- Carries a fluorescence scanner in front and a chip press behind, between two side frames. Sizes in mm.
- Datum: press-screw axis at x 0, y 0, with y rearwards; units stand at z 0.
- Frames: faces at x ±200.5, 4.5 holes at y −128, −40, 48, z −6.
- Press: motor with 22 boss, M3 on 31 square; guide bushings at x ±142, y 0, 21 bodies, M4 on 22.6 square.
- Scanner: rails at y −126, −90, M3 at x ±50, ±150; drive feet, M4 at x −154, 155, y −64, −40.
- Air parts: M3 at (±10, 55), (−115, 31), (−115, 57). Sensors: M3 at (−178, −108) and, underneath, (0, 44).
- Hoses rise at x ±72, heater leads at x ±94, y 0.
- Load: 370 N upwards at the datum; the middle may rise about 0.3.
- Room: y −146 to 76. Stray light must not reflect. 100 a year.

The press pushes up at mid-span, so stiffness sets the thickness. I take one milled plate of aluminium 6061-T6, 401 x 204 x 12 mm. Beside the hose openings 204 − 36 = 168 mm of width remains. As a simple beam it rises 370 × 401³ / (48 × 69 000 × 168 × 12³ / 12) = 0.30 mm. A 10 mm plate would rise 0.51 mm.

Rails, motor, bushings and drive feet all stand on the top face, so their heights agree without shims.

Two openings of 64 x 36 mm pass the hoses and heater leads. Their 9 mm corners suit a 12 mm cutter. The bushing holes are 21.5 mm, which leaves 0.25 mm all round to align the bushings with their shafts before tightening.

The frame screws enter M4 threads in the ends, 10 mm deep at mid-thickness, with 4 mm of metal above and below. Black anodising keeps reflections down.

The model, in CadQuery:

```python
"""Bridge. The press-screw axis lies at x 0, y 450 here, and the top face at z 0."""

import cadquery as cq

HALF = 220
SHEET = 1.5
SIDES = (-1, 1)
FRAME_T = 8
COVER_POST = 10
FRAME_OUT = HALF - SHEET - COVER_POST
FRAME_X = FRAME_OUT - FRAME_T
BRIDGE_T = 12
BRIDGE_Y = (308, 512)
BRIDGE_SCREWS = (322, 410, 498)
BRACKET_T = 10
BLOCK_T = 12
BLOCK_FEET = (-12, 12)
NEMA17 = (42, 40, 31)
PRESS_Y = 450
MODULE_X = 72
SHAFT_X = 142
BUSH_PITCH = 22.6
MANIFOLD_Y = 494
MANIFOLD_SCREWS = [(-10, 11), (10, 11)]
TRAP_X = -115
TRAP_SCREWS = [(0, -13), (0, 13)]
PRESS_SENSOR = (0, 494)
SCAN = 124
SCAN_Y = 398
TAIL_X = 25
SCAN_RAILS = (324, 360)
SCAN_RAIL_HOLES = (-150, -50, 50, 150)
SCAN_SENSOR = (-178, 342)
PITCH = {4: 0.7}


def square(pitch, centres=((0, 0),)):
    return [(u + i * pitch / 2, v + j * pitch / 2) for u, v in centres for i in SIDES for j in SIDES]


def moved(points, *centres):
    return [(u + x, v + y) for u, v in centres for x, y in points]


def row(values, v=0):
    return [(u, v) for u in values]


MODULE_CENTRES = row((-MODULE_X, MODULE_X))
SHAFTS = row((-SHAFT_X, SHAFT_X), PRESS_Y)
SCAN_MOTOR_X = -(SCAN + TAIL_X + BRACKET_T)
SCAN_SPAN = 2 * (SCAN + TAIL_X) + BRACKET_T


def side_holes(side, points, d, depth):
    return (
        cq.Workplane("YZ", origin=(side * FRAME_X, 0, 0))
        .pushPoints(points)
        .circle(d / 2)
        .extrude(-side * depth)
    )


def tapped(body, side, points, d, depth):
    """Blind threads, drilled three pitches deeper."""
    body = body.cut(side_holes(side, points, d, depth))
    return body.cut(side_holes(side, points, round(d - PITCH[d], 1), depth + 3 * PITCH[d]))


# It carries the scanner in front and the press behind
bridge = (
    cq.Workplane("XY")
    .moveTo(0, sum(BRIDGE_Y) / 2)
    .rect(2 * FRAME_X, BRIDGE_Y[1] - BRIDGE_Y[0])
    .extrude(-BRIDGE_T)
    .pushPoints(moved(MODULE_CENTRES, (0, PRESS_Y)))
    .rect(64, 36)
    .cutThruAll()
    .edges("|Z and (not <X) and (not >X)")
    .fillet(9)
)
bridge = (
    bridge.pushPoints([(0, PRESS_Y)])
    .hole(22.5)
    .pushPoints(SHAFTS)
    .hole(21.5)
    .pushPoints(square(NEMA17[2], [(0, PRESS_Y)]))
    .hole(3.4)
    .pushPoints([(SCAN_MOTOR_X + x, SCAN_Y + y) for x in (BRACKET_T / 2, SCAN_SPAN + BLOCK_T / 2) for y in BLOCK_FEET])
    .hole(4.5)
    .pushPoints(square(BUSH_PITCH, SHAFTS))
    .hole(4)
    .pushPoints([(x, y) for x in SCAN_RAIL_HOLES for y in SCAN_RAILS] + [SCAN_SENSOR, PRESS_SENSOR])
    .hole(3)
    .pushPoints(moved(MANIFOLD_SCREWS, (0, MANIFOLD_Y)) + moved(TRAP_SCREWS, (TRAP_X, MANIFOLD_Y)))
    .hole(3)
)
for side in SIDES:
    bridge = tapped(bridge, side, row(BRIDGE_SCREWS, -BRIDGE_T / 2), 4, 10)

result = bridge
```
